- Purpose: give an aluminium busbar a lasting contact face wherever sprung copper jaws grip it.
- Bar: 4 mm thick, 10 mm high, top edges rounded to 0.5 mm. A groove in each side begins 7.0 mm below the top edge, and a plastic support begins at 7.2 mm.
- Jaws: silvered copper, about 29 N on each side, made for 5 mm over both contact faces. They press about 2 mm below the bar's top edge.
- At a joint the jaws cover the bar's first 10.5 mm, and heat moves the bar 1.5 mm either way.
- Current: 100 A, dry indoor air inside a closed casing. The electrical path into the bar must not age.
- 640,000 a year.

Copper clamped on aluminium would age at the very interface this part is meant to protect. I use 0.5 mm strip with an aluminium 1350 base inside and a bonded, silvered copper face outside. Aluminium can then be welded to aluminium, while the jaws see silver.

It is a plain U, folded in a progressive die. Two 0.5 mm legs on the 4 mm bar give the 5 mm the jaws need, and the inside corners follow the bar's 0.5 mm edges. The weld goes on the crown, so the electrodes never mark the legs.

The legs reach 6.5 mm below the bar's top edge, which ends them 0.5 mm above the groove and clear of the support. A length of 16 mm covers the jaws' 12 mm at the far end of travel and leaves some over. At 640,000 a year, a shape with two bends and no holes keeps the tool simple.

The part in CadQuery (millimetres):

```python
"""Contact rider."""

import cadquery as cq

BAR_T = 4
BAR_R = 0.5
RIDER_L, RIDER_T, RIDER_H = 16, 0.5, 7

base = cq.Workplane("XY", origin=(0, 0, RIDER_T - RIDER_H))
bar = (
    base.box(RIDER_L, BAR_T, RIDER_H - RIDER_T, centered=(True, True, False))
    .edges("|X and >Z")
    .fillet(BAR_R)
)
rider = (
    base.box(RIDER_L, BAR_T + 2 * RIDER_T, RIDER_H, centered=(True, True, False))
    .edges("|X and >Z")
    .fillet(BAR_R + RIDER_T)
    .cut(bar)
)

result = rider
```
